- Winds the rope of a spring-assisted ankle brace. A steel ratchet ring on it is locked at each step.
- Datum: shaft axis; Z outward from the calf side of the base plate, mm.
- Shaft: 6.04 across, with a shoulder at Z 4; the next bearing begins at Z 21.
- Rope: 2 mm cord at Z 8, 18.5 from the axis; 350 N at most, 86 mm of travel. It ends in the pulley and must be renewable with the clutch closed.
- Ratchet ring: 24 across, Z 14.4 to 17.44. Its bore has places for 20 lobes at radius 8.4, 0.4 out and 0.4 in; three are blank.
- End stops: two 3 mm pins at radius 23.5, 297 degrees apart, up to Z 12.
- Return spring: 5 mm eye at radius 25, Z 16.25, up to 5 N.
- Four a year, used in the open.

The rope needs 86 mm at 18.5 mm radius, which is 266 degrees. An arm 7 mm wide between the two pins leaves 272, so one turn is enough and the rope never crosses itself.

The flanges are 21.5 mm in radius, half a millimetre inside the pins, so a slack 2 mm rope can't climb out past them. The same arm carries a neck for the return spring's eye.

For the rope's end I cut a chord through the body. The rope leaves the groove over a round of 5 mm radius, crosses, and stops with its knot in a 4.8 mm seat open to the rim. A new one is threaded from outside.

That hidden passage makes it a printed part, in PA12, with the shaft's bore reamed. The load reaches the steel ring through 17 lobes: 6.5 N m at 8.4 mm is 45 N on each, about 19 MPa, which nylon bears. The three blanks let the ring go on in one way only. The hub ends 0.2 mm short of the bearing.

The part in CadQuery (millimetres):

```python
"""Pulley."""

from math import acos, atan2, cos, degrees, hypot, radians, sin
import cadquery as cq

PLATE = 3.04
LEAD_IN = 0.3
ROPE_D = 2
ROPE_R, ROPE_Z, FLANGE_R, GROOVE_MOUTH = 18.5, 8, 21.5, 4.2
TIE_R, TIE_TURN, TIE_SEAT, TIE_BEND, TIE_W, STOPPER_D = 11, -147, 4, 6, 2.6, 4.8  # the chord through the pulley in which the rope ends
PULLEY_Z = 4
FLANGE_Z = 12.5
RATCHET_Z = 14.4
HUB_Z = 20.8
ARM_R, ARM_W, ARM_Z, ARM_TURN = 25, 7, ROPE_Z + GROOVE_MOUTH / 2, -38
TOOTH_ROOT = 10.8
LOBES, LOBE_R, LOBE_H = 20, 8.4, 0.4
BLANK_LOBES = (0, 1, 3)  # left out, so that the ratchet goes onto its hub in one way only
SHAFT_D = 6
RETURN_Z = 16.25
RETURN_EYE = 5
ARM_TOP = RETURN_Z + 0.4


def polar(r, turn, about=(0, 0)):
    return (about[0] + r * cos(radians(turn)), about[1] + r * sin(radians(turn)))


def turned(point, turn, about=(0, 0)):
    return polar(hypot(*point), degrees(atan2(point[1], point[0])) + turn, about)


def level(z):
    return cq.Workplane("XY", origin=(0, 0, z))


def lobed(plane, count, r, height, blank=()):
    """A ring of lobes that stand out and in by their height; the blank ones don't stand out."""
    step = 360 / count / 4
    ring = plane.moveTo(*polar(r, -step))
    for k in range(2 * count):
        end = polar(r, step * (2 * k + 1))
        if k / 2 in blank:
            ring = ring.lineTo(*end)
        else:
            ring = ring.threePointArc(polar(r + height * (-1) ** k, step * 2 * k), end)
    return ring.close()


TIE = cq.Plane((*polar(TIE_R, TIE_TURN), ROPE_Z), xDir=(0, 0, 1), normal=(*polar(1, TIE_TURN + 90), 0))  # amid the chord, with Z toward the groove
TIE_JOIN = TIE_TURN + degrees(acos((TIE_R - TIE_BEND) / (ROPE_R - TIE_BEND)))  # where the rope's bend out of the chord runs into the groove
TIE_CENTRE = polar(ROPE_R - TIE_BEND, TIE_JOIN)

groove, seat, arm_tip = ROPE_R - ROPE_D / 2, TOOTH_ROOT - 0.4, polar(ARM_R, ARM_TURN)
pulley = (
    cq.Workplane("XZ")
    .polyline([(0, PULLEY_Z), (FLANGE_R, PULLEY_Z), (FLANGE_R, ROPE_Z - GROOVE_MOUTH / 2), (groove, ROPE_Z - 1.2), (groove, ROPE_Z + 1.2),
               (FLANGE_R, ARM_Z), (FLANGE_R, FLANGE_Z), (seat, FLANGE_Z), (seat, RATCHET_Z), (4.4, RATCHET_Z), (4.4, HUB_Z), (0, HUB_Z)])
    .close()
    .revolve(360, (0, 0, 0), (0, 1, 0))
)
pulley = pulley.edges("%CIRCLE").filter(lambda e: abs(e.radius() - groove) < 0.01).fillet(0.9)
pulley = pulley.faces("<Z").edges().fillet(0.5)

pulley = pulley.union(lobed(level(RATCHET_Z), LOBES, LOBE_R + 0.02, LOBE_H, BLANK_LOBES).extrude(PLATE))

# the return spring's arm, and the neck for its eye
arm = (
    level(ARM_Z)
    .center(*polar((groove + ARM_R) / 2, ARM_TURN))
    .slot2D(ARM_R - groove + ARM_W, ARM_W, ARM_TURN)
    .extrude(FLANGE_Z - ARM_Z)
)
neck = level(FLANGE_Z).center(*arm_tip).circle(RETURN_EYE / 2).extrude(ARM_TOP - FLANGE_Z)
eye = level(ARM_Z).center(*arm_tip).circle(1.15).extrude(ARM_TOP - ARM_Z)
pulley = pulley.union(arm).union(neck).cut(eye)

pulley = (
    pulley.faces("<Z")
    .workplane(origin=(0, 0, PULLEY_Z))
    .cskHole(SHAFT_D, SHAFT_D + 2 * LEAD_IN, 90)
)

# the rope leaves its chord over a round
bend = [polar(TIE_BEND - ROPE_D / 2, a, TIE_CENTRE) for a in (TIE_TURN, (TIE_TURN + TIE_JOIN) / 2, TIE_JOIN - 8)]
inner, outer = TIE_R - ROPE_D / 2, TIE_R - ROPE_D / 2 + TIE_W
chord = (
    level(ROPE_Z)
    .moveTo(*bend[0])
    .threePointArc(bend[1], bend[2])
    .lineTo(*polar(ROPE_R, TIE_JOIN))
    .lineTo(*turned((outer, 15), TIE_TURN))
    .lineTo(*turned((outer, -TIE_SEAT), TIE_TURN))
    .lineTo(*turned((inner, -TIE_SEAT), TIE_TURN))
    .close()
    .extrude(TIE_W / 2, both=True)
)
# a new rope is threaded from the rim, and its knot drawn into this seat
stopper = cq.Workplane(TIE).workplane(offset=-TIE_SEAT).circle(STOPPER_D / 2).extrude(-FLANGE_R)
pulley = pulley.cut(chord).cut(stopper)

result = pulley
```
